Inside a silicone suction cup we need a rigid piece that clamps the cup's roof to the plate above and stops the film from being sucked over the air port.

Datum: the face of the plate's round boss, 35.6 mm across, with an 8 mm port at its centre and four blind M4 threads at (±11, ±8) mm. The cup's roof is 2 mm thick, level with the boss, and has a 36 mm hole; its sealing bead on a 41 mm circle has to be pressed flat. The plate is an oval of 82 x 62 mm with its length along x, and the cup lies the same way. At the roof the cup's hollow is an oval of 79 x 59 mm, and the lip is 32 mm below.

The pack's pull is 80 N, and the film is drawn up with as much as 85% vacuum. Air must still reach the port from all sides. Food film touches it. 500 a year.

I choose food-grade acetal, injection moulded, because the many small ribs then cost no machining.

The base is an oval of 77 x 57 mm, 3 mm thick, with 1 mm of clearance all round in the cup. Take half the load, 40 N, at the far edge, 23 mm from the washers: 920 N mm on a section 52 mm wide gives about 12 MPa.

Twenty-two curved cleats, 5 mm high and 1.8 mm wide, hold the film off. They stand in broken rows, so air passes between them to the 8 mm hole. Their sides taper by 1.5° for release, their roots have 0.4 mm radii, and their tips are rounded by 0.6 mm to spare the film.

The screws need washers of 9 mm. At 0.5 N m each presses with about 625 N, or 13 MPa on the acetal.

The part in CadQuery (millimetres):

```python
"""Cup insert. Clamps the cup's roof. Its cleats keep the film off the port and spread the flow. z = 0 is its top."""

import math

import cadquery as cq

ROOT_ROUND = 0.4  # inside corners of mouldings
M4_CLEAR = 4.5
INSERT, INSERT_T = (38.5, 28.5), 3
CLEAT_W, CLEAT_H, CLEAT_ROUND = 1.8, 5, 0.6
CLEAT_ROWS = ((8.5, 4, 40, 0), (19.5, 8, 30, 0), (25, 8, 32, 22.5))  # radius, count, angle spanned, first angle
END_CLEATS = (32, 2, 44, 0)
INSERT_SCREW_AT = (11, 8)  # oblong, so that insert and cup go on only along the plate's oval
VACUUM_D = 8


def four(x, y):
    return [(sx * x, sy * y) for sx, sy in ((1, 1), (-1, 1), (-1, -1), (1, -1))]


def cleat(radius, span):
    """A drafted, round-ended arc under the insert, centred on +x."""
    root, tip = CLEAT_W / 2, CLEAT_W / 2 - CLEAT_H * math.tan(math.radians(1.5))
    top, bottom = -INSERT_T, -INSERT_T - CLEAT_H
    arc = (
        cq.Workplane("XZ")
        .polyline([(radius - root, top), (radius + root, top), (radius + tip, bottom), (radius - tip, bottom)])
        .close()
        .revolve(span, (0, 0), (0, 1))
    )
    end = (
        cq.Workplane("XZ")
        .polyline([(radius, top), (radius + root, top), (radius + tip, bottom), (radius, bottom)])
        .close()
        .revolve(180, (radius, 0), (radius, 1))
    )
    return (
        arc.union(end.rotate((radius, 0, 0), (radius, 0, 1), 180))
        .union(end.rotate((0, 0, 0), (0, 0, 1), span))
        .rotate((0, 0, 0), (0, 0, 1), -span / 2)
    )


INSERT_SCREWS = four(*INSERT_SCREW_AT)

body = (
    cq.Workplane("XY", origin=(0, 0, -INSERT_T))
    .ellipse(*(half - 0.1 for half in INSERT))
    .workplane(offset=INSERT_T)
    .ellipse(*INSERT)
    .loft(ruled=True)
)
for radius, count, span, first in (*CLEAT_ROWS, END_CLEATS):
    for k in range(count):
        body = body.union(cleat(radius, span).rotate((0, 0, 0), (0, 0, 1), first + 360 * k / count))

underside = body.faces("|Z").faces(">Z[-2]").val()
body = body.newObject([edge for wire in underside.innerWires() for edge in wire.Edges()]).fillet(ROOT_ROUND)
body = body.edges("<Z").fillet(CLEAT_ROUND)

result = (
    body.faces(">Z")
    .workplane(origin=(0, 0, 0))
    .hole(VACUUM_D)
    .pushPoints(INSERT_SCREWS)
    .hole(M4_CLEAR)
)
```
